A carriage runs along a steel beam and must be stopped if it passes either end of its normal travel. An inductive switch on the carriage looks down at the beam; this part is what it detects.

- Datum: the beam's flat top. The switch's face passes 6 mm above it.
- Switch: M12, 4 mm nominal range, certain up to 3.2 mm, on a steel target at least 12 mm wide.
- The switch must stay on over at least 50 mm of travel, at up to 840 mm/s.
- Room: a cable chain lies 18 mm to one side of the switch's line, and a rail's pad 18 mm to the other.
- The beam's wall is 6.35 mm steel and can be tapped where needed.
- Oily, dusty air.
- 600 a year.

The gap to the switch decides the thickness. In 3.04 mm sheet the flag leaves 2.96 mm, inside the certain range. Sheet of 2.66 mm would leave 3.34 mm, which is too far. At 4.76 mm the gap shrinks to 1.24 mm, and an M4 button head, 2.2 mm high, would hit the switch. On 3.04 mm that head still clears by 0.76 mm.

Mild steel gives an inductive switch its full range, and zinc plating keeps off rust. The plate is 18 mm wide, 3 mm more than the target needs on each side, and stays 9 mm from chain and pad. Its 60 mm length covers the 50 mm of travel with some to spare.

Two 4.5 mm holes, 40 mm apart, take M4 screws into the beam and stop the flag turning. It is a flat laser-cut blank with 2 mm corner radii, so it needs no tool and no bending.

The model, in CadQuery:

```python
"""Flag."""

import cadquery as cq

strip = 3.04
clearance_of = {3: 3.4, 4: 4.5, 4.2: 4.8, 5: 5.5, 6: 6.6, 8: 9, 10: 11}
flag_w = 18
flag_l = 60
flag_screw_pitch = 40

result = (
    cq.Workplane("XY")
    .box(flag_w, flag_l, strip, centered=(True, True, False))
    .edges("|Z")
    .fillet(2)
    .faces(">Z")
    .workplane(origin=(0, 0, strip))
    .pushPoints([(0, k * flag_screw_pitch / 2) for k in (-1, 1)])
    .hole(clearance_of[4])
)
```
